- Servo gear wheel that passes 0.45 N m at stall to a pinion fixed in it; 920 rpm, in grease.
- Datum: housing deck on the wheel's axis, z up, mm.
- Fixed tower inside: 6.2 across, top at z 5.75, with a bush flange on it, 0.2 thick and 3.8 across, as thrust face.
- Pinion to be carried: 12 teeth, module 0.3, 25°, shift +0.35. Its keying end, z 5.95 to 8.05, is turned to 3.9 across; full teeth begin above.
- Driving pinion: 13 teeth, module 0.3, 20°, shift +0.4, centres 9.3, teeth z 1.3 to 3.25.
- Room: another wheel and screw heads up to z 1.3; a wheel from z 8.3. Between z 3.25 and 8.3 a pinion leaves R5.8; the housing wall leaves R7.8 lower down.
- Make 3,000 a year.

The driving teeth lie low beside the tower, and the pinion sits above it. A bell joins the two levels. Its 6.8 mm bore clears the tower by 0.3 mm all round, and its 9 mm outside leaves a 1.1 mm wall within the R5.8 room.

The centres give 2 x 9.3 / 0.3 - 13 = 49 teeth, shifted inward by 0.4 module to match the pinion. Their 1.5 mm face leaves 0.25 mm below and 0.2 mm above.

The crown is 2.1 mm thick, the length of the keying end. Its broached hole copies the stubbed teeth, 0.01 mm tight, so torque passes by shape as well as by press fit. A countersink guides the pinion in.

The bell is turned from 16MnCr5 bar, then broached, hobbed and case-hardened. The crown's underside is left as turned: the 3.8 mm flange lies under the 3.89 mm hole, so it meets the pinion's end and only the narrow ribs between its teeth, and spur teeth hardly push along the axis.

The model, in CadQuery:

```python
"""Second wheel. A bell that covers the tower; pinion 2 stands in its crown. z = 0 is the wheel's underside, 1.55 above the housing deck."""

from math import acos, cos, degrees, pi, radians, sin, tan
import cadquery as cq

LEAD_IN = 0.3


class Gear:
    def __init__(self, module, teeth, shift, angle=20, backlash=0.01):
        self.module = module
        self.teeth = teeth
        self.shift = shift
        self.angle = angle
        self.backlash = backlash


SHIFT, SLOW_SHIFT, ROOT_ROUND = 0.4, 0.35, 0.3  # in modules
SLOW_ANGLE = 25
WHEEL_2 = Gear(0.3, 49, -SHIFT)
PINION_2 = Gear(0.3, 12, SLOW_SHIFT, SLOW_ANGLE)


def pitch_d(gear):
    return gear.module * gear.teeth


def tip_d(gear):
    return gear.module * (gear.teeth + 2 + 2 * gear.shift)


def root_d(gear):
    return gear.module * (gear.teeth - 2.5 + 2 * gear.shift)


def stub_d(pinion):
    """The pinion's teeth are turned down to this where they key into the wheel."""
    return pitch_d(pinion) + pinion.module


STUB_PRESS = 0.01
WHEEL_2_T = 1.5
BELL_D, BELL_BORE, BELL_H, BELL_WEB = 9, 6.8, 6.5, 2.1


def polar(radius, angle):
    return radius * cos(radians(angle)), radius * sin(radians(angle))


def half_tooth(gear, radius):
    """Half the angle that a tooth covers at this radius."""
    pressure = radians(gear.angle)
    base = pitch_d(gear) / 2 * cos(pressure)
    roll = acos(min(base / radius, 1))
    thickness = gear.module * (pi / 2 + 2 * gear.shift * tan(pressure)) - gear.backlash
    return degrees(thickness / pitch_d(gear) + tan(pressure) - pressure - tan(roll) + roll)


def teeth(gear, outside=None, inside=None):
    """The outline of a spur gear with round roots, its first tooth on +x; outside and inside replace its tip and root diameters."""
    root, tip, pitch = (inside or root_d(gear)) / 2, (outside or tip_d(gear)) / 2, 360 / gear.teeth
    foot = root + ROOT_ROUND * gear.module
    flank = [(r, half_tooth(gear, r)) for r in (foot + (tip - foot) * k / 5 for k in range(6))]
    outline = cq.Workplane("XY").moveTo(*polar(foot, -flank[0][1]))
    for middle in (k * pitch for k in range(gear.teeth)):
        outline = (
            outline
            .spline([polar(r, middle - a) for r, a in flank[1:]], includeCurrent=True)
            .threePointArc(polar(tip, middle), polar(tip, middle + flank[-1][1]))
            .spline([polar(r, middle + a) for r, a in flank[-2::-1]], includeCurrent=True)
            .threePointArc(polar(root, middle + pitch / 2), polar(foot, middle + pitch - flank[0][1]))
        )
    return outline.close()


def keyed_hole(pinion):
    """The broached hole of a wheel: the pinion's stubbed teeth, a little tight all round."""
    tight = Gear(pinion.module, pinion.teeth, pinion.shift, pinion.angle, pinion.backlash + STUB_PRESS)
    return teeth(tight, stub_d(pinion) - STUB_PRESS, root_d(pinion) - STUB_PRESS)


def hole_lead_in(pinion):
    """The countersink of a wheel's keyed hole, below z = 0."""
    sink = cq.Solid.makeCone(
        root_d(pinion) / 2 - LEAD_IN, root_d(pinion) / 2 + LEAD_IN, 2 * LEAD_IN, pnt=cq.Vector(0, 0, -2 * LEAD_IN)
    )
    return cq.Workplane(obj=sink)


bell = cq.Workplane("XY").circle(BELL_D / 2).extrude(BELL_H).faces(">Z").edges().chamfer(LEAD_IN)
bore = cq.Workplane("XY").circle(BELL_BORE / 2).extrude(BELL_H - BELL_WEB)

result = (
    teeth(WHEEL_2).extrude(WHEEL_2_T)
    .union(bell)
    .cut(bore)
    .cut(keyed_hole(PINION_2).extrude(BELL_H))
    .cut(hole_lead_in(PINION_2).translate((0, 0, BELL_H)))
)
```
